- Pivot of one folding propeller blade, which swings on it by hand and straightens as the rotor spins.
- Datum: the bottom of a counterbore in the hub; heights go up from there.
- Hub: 8 mm bore from 0 to 2.2 mm; below 0, an M5 thread 6.8 mm long, open at its end. The motor's bell leaves 1.1 mm free under it.
- Blade: bronze bush, 8 mm bore, from 2.7 to 14.7 mm.
- Washers round the bolt: PTFE, 8.1 mm bore, from 2.2 to 2.7 mm and from 14.7 to 15.2 mm; a spring washer, 8.4 mm bore, from 15.2 to 15.7 mm, partly in a recess 0.3 mm deep under the cap.
- Cap: 8 mm bore from 15.7 to 18.4 mm, where its top face lies. A rib on that face begins 12 mm from the bolt's axis.
- The bolt must tighten fully without pinching the blade.
- Load: the blade pulls sideways with about 2 kN at 4,000 rpm.
- Spray and farm chemicals; blades are changed at depots with hand tools.
- 36,000 a year.

The bolt must be tight while the blade stays free, so it tightens on its own shoulder. This is 18.4 mm long, from the hub's counterbore to the cap's top face, and once it seats, the head ends up just at the cap without squeezing the stack.

The shoulder is 7.94 mm, which leaves 0.06 mm of play in the 8 mm bores. Held in hub and cap, it carries 2 kN in double shear: 1,000 N on 49.5 mm² is 20 MPa. With the supports taken at mid-bore, 16 mm apart, bending is about 5.0 N m / 49 mm³ = 100 MPa.

The M5 end is 7.2 mm long. It reaches through the hub's thread and stands out 0.4 mm, within the 1.1 mm that is free. A thread cannot be rolled or cut right up to the shoulder: the last 1 mm or so would stay unfinished and jam in the hub, so the shoulder would not seat and the head would stand about as far off the cap. The thread therefore ends at a neck under the shoulder, 3.7 mm in diameter and 1.5 mm long, which leaves 5.3 mm of thread in the hub.

The bolt has no lock nut, and the blade swings on it, so it goes in with medium-strength thread locker, fresh at each change of blade. Hand tools still undo it.

Stainless 304 resists the chemicals. Plain steps and a head suit cold heading, which at 36,000 a year wastes far less metal than turning from 11 mm bar. Only the neck is turned, before the thread is rolled. The head is 4 mm high, with a 4 mm hexagon socket.

The model, in CadQuery:

```python
"""Blade bolt. z = 0 lies under the head, on the cap's top face, 18.4 mm above the brief's datum; z points up."""

import math

import cadquery as cq

BOLT_HEAD = 4
BOLT_KEY = 4
BOLT_SOCKET = 2.5
BOLT_D = 7.94
BOLT_SEAT = 2.2
BOLT_NECK_D = 3.7  # under the thread's root, so that the thread runs out here and the shoulder seats
BOLT_NECK_L = 1.5
WAVE_H = 0.5
WAVE_ROOM = 0.3
HUB_T = 9
HUB_CAP_T = 3
ROOT_T = 12
WASHER_T = 0.5
HUB_H = HUB_T + ROOT_T + 2 * WASHER_T + WAVE_H - WAVE_ROOM


def shoulder_bolt(d, shoulder, thread):
    """Socket head, plain shoulder, neck, M5 end."""
    socket = (
        cq.Workplane("XY")
        .workplane(offset=BOLT_HEAD)
        .polygon(6, BOLT_KEY / math.cos(math.pi / 6))
        .extrude(-BOLT_SOCKET)
    )
    return (
        cq.Workplane("XZ")
        .polyline(bolt_profile(d, shoulder, thread, 2.5))
        .close()
        .revolve(360, (0, 0, 0), (0, 1, 0))
        .cut(socket)
    )


def bolt_profile(d, shoulder, thread, r):
    head = max(5, d / 2 + 1.5)
    return [(0, -shoulder - thread), (1.9, -shoulder - thread), (r, -shoulder - thread + r - 1.9), (r, -shoulder - BOLT_NECK_L),
            (BOLT_NECK_D / 2, -shoulder - BOLT_NECK_L), (BOLT_NECK_D / 2, -shoulder), (d / 2 - 0.3, -shoulder), (d / 2, 0.3 - shoulder), (d / 2, 0),
            (head, 0), (head, BOLT_HEAD - 0.6), (head - 0.6, BOLT_HEAD), (0, BOLT_HEAD)]


BLADE_BOLT = (BOLT_D, HUB_CAP_T + HUB_H - HUB_T + BOLT_SEAT, 7.2)

result = shoulder_bolt(*BLADE_BOLT)
```
